- Holds a small gearmotor up against the underside of a robot car's circuit board.
- Datum: board underside above the gearbox front, on the motor's centre line; y toward the wheel, z up.
- Motor: 12 mm wide, 10 high, from y = 0 to -24, its top at z = -0.2. The gearbox is open below between plates, from y = -0.8 to -4.8 within |x| = 3.5; keep within 1 mm of its underside there.
- A foam pad 6 × 9 mm goes under the motor, centred at y = -14.5. Squeezed to 1 mm it pushes with 16 N.
- Board holes: 2.4 mm at (±8.5, -13.5), reached from above; 1.6 mm for location at (-8.5, -3) and (8.5, -18).
- Room: |x| up to 11.3, down to z = -14; the wheel's hub starts at y = 1.
- Loads: up to 125 N toward -y while the wheel is pressed on; 32 N upward on the wheel, at y = 6.25, when a child presses on the car; 0.06 N·m motor reaction.
- 6,000 a year, two per car.

The hard load is the 125 N of the wheel being pressed on, because friction from a 16 N pad can't hold it. So the saddle's floor has a key, 6 × 3.9 mm, that stands up between the gearbox plates. It overlaps the front plate by 0.8 mm, which makes 125/(6 × 0.8) = 26 MPa in bearing. The key is hollow, to avoid a sink mark; bending of its 1 mm front wall is to be tested.

I mould the clamp in ABS as a U-shaped saddle with 1.5 mm walls. Its flange seats on the board, so depth alone sets the pad's squeeze. The pad's 16 N × 14.5 mm outweighs a pressed wheel's 32 N × 6.25 mm. Two 1.5 mm pegs, set diagonally, fix the motor's direction. Two 9 mm bosses take 2.2 mm thread-forming screws.

The bed widens upward by 1° a side, so two small ribs centre the motor's tail. The open ends lean 3°, because the two halves of the mould shut against each other there.

The model, in CadQuery:

```python
"""Motor clamp. A saddle under the deck: z = 0 on its flange, y = 0 at the front of the gearbox."""

import math
import cadquery as cq

MOTOR_W, MOTOR_H = 12, 10  # N20 gearmotor
TAPE_T = 0.2  # keeps each motor's metal off the tracks of the lower deck
TAPPING_PILOT = 1.8
DRAFT, ROOT_R = 1, 0.5
SLOPE = math.tan(math.radians(DRAFT))
PEG_D = 1.5
PEG_H = 1.3
LEAD_IN = 0.3
MOTOR_Y = 28  # from the car's centre line to the front of the gearbox; CLAMP_BOLT_Y starts there too
GEARBOX_L = 9
GEAR_PLATES = [(-0.8, 0.8), (-5.4, 0.6), (-GEARBOX_L, 0.8)]  # y of each plate's rear face, and its thickness
PAD_FITTED = 1
CLAMP_L, CLAMP_WALL, CLAMP_PLAY, CLAMP_HALF = 19.5, 1.5, 0.05, 10
CLAMP_BOLT_X, CLAMP_BOLT_Y, CLAMP_BOSS_R, CLAMP_BOSS_H = 8.5, 14.5, 2.3, 9
CLAMP_END_LEAN = 3  # the mould's core shuts on its cavity across the saddle's open ends
KEY_W, KEY_H, KEY_WALL, KEY_DRAFT = 6, PAD_FITTED + 0.8, 1, 3  # the key in the saddle's floor
CLAMP_DEEP = TAPE_T + MOTOR_H + PAD_FITTED
CLAMP_H = CLAMP_DEEP + CLAMP_WALL
CLAMP_BOSSES = [(side * CLAMP_BOLT_X, CLAMP_BOLT_Y - MOTOR_Y) for side in (-1, 1)]
CLAMP_PEGS = [(-CLAMP_BOLT_X, -3), (CLAMP_BOLT_X, -18)]


def cones(places, bottom_r, top_r, height, z):
    """Upright cones, standing at z."""
    cone = cq.Solid.makeCone(bottom_r, top_r, height, cq.Vector(0, 0, z))
    return cq.Workplane("XY").pushPoints(places).eachpoint(cone)


def pegs(places, z=0):
    """Locating pegs with a lead-in, standing on a face at z."""
    return (
        cq.Workplane("XY", origin=(0, 0, z))
        .pushPoints(places)
        .circle(PEG_D / 2)
        .extrude(PEG_H)
        .faces(">Z")
        .edges()
        .chamfer(LEAD_IN)
    )


def pilots(places, diameter, depth, z=0):
    """Holes for thread-forming screws, with a lead-in, down from a face at z."""
    pins = cq.Workplane("XY", origin=(0, 0, z)).pushPoints(places).circle(diameter / 2).extrude(-depth)
    return pins.union(
        cones(places, diameter / 2 - LEAD_IN / 2, diameter / 2 + LEAD_IN, 3 * LEAD_IN, z - 3 * LEAD_IN)
    )


inner, floor = MOTOR_W / 2 + CLAMP_PLAY, -CLAMP_DEEP
bed = [(inner, floor), (inner - SLOPE * floor, -0.4), (inner + 0.5, 0)]
trough = (
    cq.Workplane("XZ")
    .polyline(bed + [(-x, z) for x, z in bed[::-1]])
    .close()
    .extrude(CLAMP_L)
    .edges("|Y and <Z")
    .fillet(ROOT_R)
)
key_front, key_rear = GEAR_PLATES[0][0] - CLAMP_PLAY, sum(GEAR_PLATES[1]) + CLAMP_PLAY
key_y = (key_front + key_rear) / 2
lean = CLAMP_H * math.tan(math.radians(CLAMP_END_LEAN))
flank = (
    cq.Workplane("YZ")
    .polyline([(-CLAMP_L, 0), (lean - CLAMP_L, -CLAMP_H), (-lean, -CLAMP_H), (0, 0)])
    .close()
    .extrude(CLAMP_HALF, both=True)
)
flange = (
    cq.Workplane("XY", origin=(0, -CLAMP_L / 2, 0))
    .placeSketch(cq.Sketch().rect(2 * CLAMP_HALF, CLAMP_L).vertices().fillet(1))
    .extrude(-CLAMP_WALL, taper=CLAMP_END_LEAN)
)

clamp = (
    cq.Workplane("XY", origin=(0, -CLAMP_L / 2, 0))
    .rect(2 * (inner + CLAMP_WALL + SLOPE * CLAMP_H), CLAMP_L)
    .extrude(-CLAMP_H, taper=DRAFT)
    .intersect(flank)
    .union(flange)
    .union(cones(CLAMP_BOSSES, CLAMP_BOSS_R - SLOPE * CLAMP_BOSS_H / 2, CLAMP_BOSS_R, CLAMP_BOSS_H, -CLAMP_BOSS_H))
    .cut(trough)
)

# a hollow key drops in between the gearbox plates, and keeps the motor from sliding when its wheel is pressed on
key = (
    cq.Workplane("XY", origin=(0, key_y, floor))
    .rect(KEY_W, key_front - key_rear)
    .extrude(KEY_H, taper=KEY_DRAFT)
)
hollow = (
    cq.Workplane("XY", origin=(0, key_y, floor + KEY_H))
    .rect(KEY_W - 2 * KEY_WALL, key_front - key_rear - 2 * KEY_WALL)
    .extrude(-KEY_H, taper=KEY_DRAFT)
)
clamp = clamp.union(key).cut(hollow)

ribs = [(side * (MOTOR_W + 1.2) / 2, 1.5 - CLAMP_L) for side in (-1, 1)]  # two ribs centre the can's tail
clamp = (
    clamp.union(cones(ribs, 0.8, 0.45, CLAMP_DEEP - 0.5, floor))
    .union(pegs(CLAMP_PEGS))
    .cut(pilots(CLAMP_BOSSES, TAPPING_PILOT, CLAMP_BOSS_H))
)

result = clamp
```
